Below the bed of a four-side moulder, the casting's front has an opening into the room where two cutter spindles are belt-driven. A removable cover must close it against hands and chips.

- The opening is 372 mm wide and 204 mm high with 15 mm corners, in a flat face that leans 25° and looks slightly downward.
- From the middle of the opening, the flat face reaches 216 mm to each side, 145 mm up and 141 mm down.
- The casting's wall is 14 mm thick there.
- With one spindle at the end of its travel, its pulley enters the opening 105 mm left of the middle. Turning at 6,000 rpm, it comes within 8 mm of the plane of the outer face.
- Fitters take the cover off to reach the belts.
- 360 machines a year, one cover each.

With a pulley turning 8 mm behind the face, nothing may project inward, so the cover is a flat plate on the outside of the casting. Laser-cut 2 mm DC01 sheet needs no tool at 360 a year and no bending, and is painted.

At 416 × 256 mm it laps the opening by 22 mm at each side, 16 mm at the top and 36 mm at the bottom, and stays on the flat face all round.

Four M5 button screws hold it, 396 mm apart across and 210 mm up. They sit beside the opening, 12 mm out from its edge, so their threads are in solid wall and their tips stay away from the pulley. The holes are 5.5 mm, which takes up the error of tapping a casting.

Outline and holes are symmetrical, so the cover closes the opening whichever way up it is fitted.

The model, in CadQuery:

```python
"""Apron cover. The origin is the middle of its back, 10 mm below the middle of the opening; y points up the face, z outward."""

import cadquery as cq

CLEARANCE = {3: 3.4, 4: 4.5, 5: 5.5, 6: 6.6, 8: 9, 10: 11, 12: 13.5, 16: 17.5}

APRON_COVER_SIZE, COVER_T = (416, 256), 2
APRON_COVER_SCREWS = [(x, y) for x in (-198, 198) for y in (-105, 105)]

cover = (
    cq.Workplane("XY")
    .rect(*APRON_COVER_SIZE)
    .extrude(COVER_T)
    .edges("|Z")
    .fillet(3)
)

cover = (
    cover.faces(">Z")
    .workplane(origin=(0, 0, COVER_T))
    .pushPoints(APRON_COVER_SCREWS)
    .hole(CLEARANCE[5])
)

result = cover
```
